At the rear of a robot's base, 1,000 times a year, one removable part must carry the cable sockets, an encoder board and its battery, and keep weld spatter and coolant drips off the plugs. Seen from outside, from the centre of its seat with x right and y up, the base has M6 threads at x = ±80 and ±232, y = ±68, round an opening of 410 x 110 mm. Two socket bodies of 34 x 85 mm stand at x = −170 and −110, with M4 screws at ±16, ±51.5 from their centres; two of 34 x 65 mm stand at x = −50 and 10, with screws at ±16, ±41.5. Inside, the board's fixings lie at x = 138 ± 54, y = ±34, and the battery's two M4 screws at x = 56, y = ±34.

Panel and rain hood are one blank of 4 mm S235, laser cut and bent, so there is no joint between them for water to enter. One seam is left behind the hood: the base's top edge lies at y = 82, where the bend begins, and coolant that gathers in this groove can seep down behind the panel to the board and the sockets' contacts. A bead of silicone sealant along its 496 mm closes it, and is cut when the panel comes off. The top edge folds outward and reaches 128 mm from the seat. Two cheeks fold down from it. They are 78 mm deep beside the panel and taper to 32 mm at the front, which leaves room for a hand on the plugs.

The sheet is thick enough to tap: M4 has 4 / 0.7 = 5.7 turns, so the sockets and battery need no nuts. The four windows leave 0.5 mm round each socket body. Holes of 4.2 mm take pressed standoffs for the board, so it comes out with the panel.

Eight 6.6 mm holes fit the base. The cut edges are brushed to 0.3 mm before powder coating. Coated all over, the panel would have clogged threads and no sure earth, though two of its sockets carry the motors' 200 V and the encoder cables' screens are earthed through it. So the M4 threads, the standoff holes and a spot of 14 mm round each 6.6 mm hole, on the outside, are masked: there the screws' 12 mm washers join bare panel to base. Check this join with a meter before the power goes on.

The part in CadQuery (millimetres):

```python
"""Connector panel."""

import cadquery as cq


def grid(xs, ys):
    return [(x, y) for x in xs for y in ys]


def four(x, y):
    return grid((-x, x), (-y, y))


BRUSHED_EDGE = 0.3
THICKNESS = 4
RADIUS = 4
REACH = RADIUS + THICKNESS
PANEL_HOLES = grid((-232, -80, 80, 232), (-68, 68))
BOARD_SPOT = (138, 0)
BOARD_HOLES = four(54, 34)
BATTERY_SPOT, BATTERY_HOLES = (56, 0), grid((0,), (-34, 34))
POWER_SOCKET, SIGNAL_SOCKET = 103, 83  # hole spacings of size 16B and 10B bulkhead housings, 32 across
POWER_SPOTS, SIGNAL_SPOTS = [(-170, 0), (-110, 0)], [(10, 0), (-50, 0)]
SOCKET_SPOTS = [(POWER_SOCKET, spot) for spot in POWER_SPOTS] + [(SIGNAL_SOCKET, spot) for spot in SIGNAL_SPOTS]
SOCKET_HOLES = [(x + u, y + v) for size, (x, y) in SOCKET_SPOTS for u, v in four(16, size / 2)]
# Masked from the powder coat: the M4 threads, the standoff holes and, outside, 14 mm round each 6.6 mm hole, for the earth.
# Once the panel is screwed on, a bead of silicone sealant closes the groove between its upper bend and the base
HOLES = [  # the board and battery come out with it
    (6.6, PANEL_HOLES),
    (4.2, [(BOARD_SPOT[0] + x, y) for x, y in BOARD_HOLES]),
    (4, SOCKET_HOLES + [(BATTERY_SPOT[0] + x, y) for x, y in BATTERY_HOLES]),
]


def bend_section(width, height):
    return cq.Sketch().rect(width, height).vertices().chamfer(BRUSHED_EDGE)


# The flat with the sockets
flat = (
    cq.Workplane("XY", origin=(0, 1, 0))
    .rect(496, 162)
    .extrude(THICKNESS)
    .edges("|Z and <Y")
    .fillet(5)
)
for size, spot in SOCKET_SPOTS:
    window = (
        cq.Workplane("XY")
        .center(*spot)
        .rect(35, size - 17)
        .extrude(THICKNESS)
        .edges("|Z")
        .fillet(2)
    )
    flat = flat.cut(window)
flat = flat.faces("|Z").edges("not >Y").chamfer(BRUSHED_EDGE)

# Small holes stay square, for their threads and pressed standoffs.
for d, points in HOLES:
    flat = flat.cut(cq.Workplane("XY").pushPoints(points).circle(d / 2).extrude(THICKNESS))

# The upright flange and its bend
flange = (
    cq.Workplane("XY")
    .box(496, THICKNESS, 120, centered=(True, False, False))
    .translate((0, 82 + RADIUS, REACH))
    .edges(">Z and |X")
    .chamfer(BRUSHED_EDGE)
)
bend = (
    cq.Workplane("XZ", origin=(0, 82, THICKNESS / 2))
    .placeSketch(bend_section(496, THICKNESS))
    .revolve(90, (0, RADIUS + THICKNESS / 2), (1, RADIUS + THICKNESS / 2))
)

# The side flanges and their bends
side = (
    cq.Workplane("YZ", origin=(248 + RADIUS, 0, 0))
    .polyline([(82, 128), (82, 14), (12, 14), (12, 48), (58, 128)])
    .close()
    .extrude(THICKNESS)
)
for y, z, r in [(12, 14, 4), (12, 48, 8), (58, 128, 6)]:
    corner = cq.selectors.NearestToPointSelector((248 + RADIUS + THICKNESS / 2, y, z))
    side = side.edges("|X").edges(corner).fillet(r)
side = side.faces("|X").edges("not >Y").chamfer(BRUSHED_EDGE)
side_bend = (
    cq.Workplane("YZ", origin=(248, 90 - THICKNESS / 2, 71))
    .placeSketch(bend_section(THICKNESS, 114))
    .revolve(90, (-RADIUS - THICKNESS / 2, 0), (-RADIUS - THICKNESS / 2, -1))
)

result = (
    flat.union(bend)
    .union(flange)
    .union(side_bend)
    .union(side)
    .union(side_bend.mirror("YZ"))
    .union(side.mirror("YZ"))
)
```
